A welded machine pedestal has legs that run out along the floor from upright posts. Each leg needs a diagonal that stops it bending at the post.

- Datum: the corner where the post's outer face meets the leg's top face. Post and leg are both 120 mm square tube with 5 mm walls, in one plane.
- The post rises 620 mm above the leg; the leg runs out 545 mm.
- The floor plate under the leg begins 348 mm from the post. The diagonal's centre line must land beyond that.
- Load: 12 kN up or down at the floor plate's centre, 553 mm from the post, reversing as the machine swings.
- The pedestal is a mild steel weldment, used indoors.
- 2,400 a year.

The leg's 12 kN at 553 mm makes 6.6 kNm at the post. I land the centre line 368 mm out, just over the floor plate, and rise at 47°. The brace then carries 6.6 / 0.368 / sin 47° ≈ 25 kN along its length.

The same 120 × 120 × 5 mm S235 tube as the post and leg takes that at about 11 MPa. Strength would allow a smaller tube, but this one puts its side walls in line with theirs, so force passes from wall to wall and not into the middle of a 5 mm face. It also adds no second stock size.

Each piece needs only two saw cuts, 47° and 43° off square. They stand at right angles to each other, so one end lies flat on the post and the other flat on the leg. The centre line is 540 mm long and the longest face 660 mm. There are no holes: the welds close both ends.

The part in CadQuery (millimetres):

```python
"""Brace. Along x from the post to the leg, drawn level. The origin is where its centre line meets the post, 395 mm above the corner of post and leg; its upper, longest face is on +z."""

import math
import cadquery as cq

TUBE, TUBE_WALL, TUBE_CORNER = 120, 5, 10
BRACE_ANGLE, BRACE_TOE = 47, 450


def make_tube(length):
    """Square hollow section along x from 0."""
    bore_size = TUBE - 2 * TUBE_WALL
    bore = (
        cq.Workplane("YZ")
        .rect(bore_size, bore_size)
        .extrude(length)
        .edges("|X")
        .fillet(TUBE_CORNER - TUBE_WALL)
    )
    return (
        cq.Workplane("YZ")
        .rect(TUBE, TUBE)
        .extrude(length)
        .edges("|X")
        .fillet(TUBE_CORNER)
        .cut(bore)
    )


BRACE_FOOT = BRACE_TOE - TUBE / 2 / math.sin(math.radians(BRACE_ANGLE))  # where its centre line meets the leg
BRACE_LENGTH = BRACE_FOOT / math.cos(math.radians(BRACE_ANGLE))

# side view between the two mitres, taller and wider than the tube
slope = math.tan(math.radians(BRACE_ANGLE))
mitred = (
    cq.Workplane("XZ")
    .polyline([
        (-TUBE * slope, TUBE),
        (BRACE_LENGTH + TUBE / slope, TUBE),
        (BRACE_LENGTH - TUBE / slope, -TUBE),
        (TUBE * slope, -TUBE),
    ])
    .close()
    .extrude(TUBE, both=True)
)

result = make_tube(BRACE_LENGTH + 2 * TUBE).translate((-TUBE, 0, 0)).intersect(mitred)
```
